- Holds a small servo motor on the side of a robot's forearm and lets its toothed belt be tensioned.
- Datum: the driven wheel's axis; x along the forearm, z across it.
- Motor at x = 117, z = 0: 40 mm square, Ø54 over the corners, 0.65 kg, pilot Ø30 × 2.5, two M4 screws on Ø46 on one diagonal. They come through the motor's 5 mm flange from behind.
- The motor hangs through a window in the forearm, x = 95 to 148, z ±21, with corners of 4 mm radius.
- M4 threads in the forearm's face: (78, 0), (154, 5), (154, −5).
- The belt's spans run at about z = ±10. The motor's wheel starts 4.3 mm from the forearm's face.
- Bosses of a cover leave z ±21.9 free.
- Belt pull: up to 90 N. It needs about 2 mm of travel either way.
- One per robot, 400 a year.

With 4.3 mm under the wheel, the plate can be 4 mm thick at most. The motor's M4 screws come from behind and need their threads in it, so it is steel: one diameter of thread is enough in S235 and would be poor in aluminium. A flat blank with slots is quickest by laser; the threads are then cut in a jig and the plate zinc plated.

It measures 92 × 41 mm. It bridges the window lengthwise and rests on the forearm at both ends, while 41 mm passes between the cover's bosses.

Three slots with 4 mm of travel lie along the belt's line. Pushed towards the driven wheel, the motor's flange meets the window's rounded corners after 1.8 mm, which gives 3.6 mm of belt slack for fitting. The single slot at x = 78 sits midway between the spans, so its screw head clears the belt. An Ø30.3 hole takes the motor's pilot.

CAD program (build123d, mm):

```python
"""J5 motor plate. Origin and x as in the brief; y is the brief's -z, and z = 0 is the face on the forearm."""

import math
from collections import namedtuple
from build123d import *

PITCH = {2: 0.4, 2.5: 0.45, 3: 0.5, 4: 0.7, 5: 0.8, 6: 1, 8: 1.25, 10: 1.5, 12: 1.5}  # coarse, but for M12 x 1.5
CLEAR = {2: 2.4, 2.5: 2.9, 3: 3.4, 4: 4.5, 5: 5.5, 6: 6.6, 8: 9, 10: 11}
LEAD_IN = 0.5
DOWN = (Align.CENTER, Align.CENTER, Align.MAX)
WAYS = {"+X": (1, 0, 0), "-X": (-1, 0, 0), "+Y": (0, 1, 0), "-Y": (0, -1, 0), "+Z": (0, 0, 1), "-Z": (0, 0, -1)}
Holes = namedtuple("Holes", "kind way at spots d depth")


def polar(r, angle, centre=(0, 0)):
    return centre[0] + r * math.cos(math.radians(angle)), centre[1] + r * math.sin(math.radians(angle))


def ring(pcd, count, start=0, centre=(0, 0)):
    return [polar(pcd / 2, start + 360 * k / count, centre) for k in range(count)]


def grid(us, vs):
    return [(u, v) for u in us for v in vs]


def point(way, at, spot):
    u, v = spot
    return {"X": (at, u, v), "Y": (u, at, v), "Z": (u, v, at)}[way[1]]


def on(way, at, spot=(0, 0), x=None):
    """A place on a face, with z along the way that the face looks."""
    return Location(Plane(point(way, at, spot), x_dir=WAYS[x or ("+Y" if way[1] == "X" else "+X")], z_dir=WAYS[way]))


def pilot_depth(holes):
    return holes.depth + 3 * PITCH[holes.d]


def cut_holes(*patterns):
    for h in patterns:
        with Locations(*[on(h.way, h.at, spot) for spot in h.spots]):
            Cylinder(h.d / 2, h.depth, align=DOWN, mode=Mode.SUBTRACT)
            if h.kind == "tap":
                Cylinder((h.d - PITCH[h.d]) / 2, pilot_depth(h), align=DOWN, mode=Mode.SUBTRACT)
            if h.kind == "seat":
                Cone(h.d / 2 - LEAD_IN, h.d / 2 + LEAD_IN, 2 * LEAD_IN, align=DOWN, mode=Mode.SUBTRACT)


def panel(us, vs, radius, plane=Plane.XY, inset=0):
    """A rounded rectangle between two pairs of coordinates."""
    with BuildSketch(plane) as sketch:
        with Locations((sum(us) / 2, sum(vs) / 2)):
            RectangleRounded(us[1] - us[0] - 2 * inset, vs[1] - vs[0] - 2 * inset, max(radius - inset, 1))
    return sketch.sketch


Servo = namedtuple("Servo", "frame diagonal flange pilot pilot_h pcd screw screws shaft shaft_l stator brake cap_d length rotor_d")
SERVO_40 = Servo(40, 54, 5, 30, 2.5, 46, 4, 2, 8, 12, 50, 72, 37, 90, 19)
MOTOR_PLATE_T = 4
Belt = namedtuple("Belt", "driven driver centres width flanges")
J5_BELT = Belt(22, 22, 117, 6, 2)
BELT_SLOT = 4  # travel of the plate in its slots
J5_MOTOR_SPOT = (J5_BELT.centres, 0)
J5_PLATE = (J5_BELT.centres - 47, J5_BELT.centres + 45), (-20.5, 20.5), 9
J5_PLATE_SPOTS = [(J5_BELT.centres - 39, 0), *grid([J5_BELT.centres + 37], (-5, 5))]  # the first midway between the belt's spans
J5_PLATE_HOLES = {"motor": Holes("tap through", "+Z", MOTOR_PLATE_T, ring(SERVO_40.pcd, 2, 45, J5_MOTOR_SPOT), 4, MOTOR_PLATE_T)}
shape = panel(*J5_PLATE)
motor = J5_MOTOR_SPOT
spots = J5_PLATE_SPOTS
slot_angle = 0
holes = J5_PLATE_HOLES

with BuildPart() as part:
    with BuildSketch():
        add(shape)
        with Locations(motor):
            Circle(SERVO_40.pilot / 2 + 0.15, mode=Mode.SUBTRACT)
        with Locations(*spots):
            SlotCenterToCenter(BELT_SLOT, CLEAR[4], rotation=slot_angle, mode=Mode.SUBTRACT)
    extrude(amount=MOTOR_PLATE_T)
    cut_holes(*holes.values())

result = part.part
```
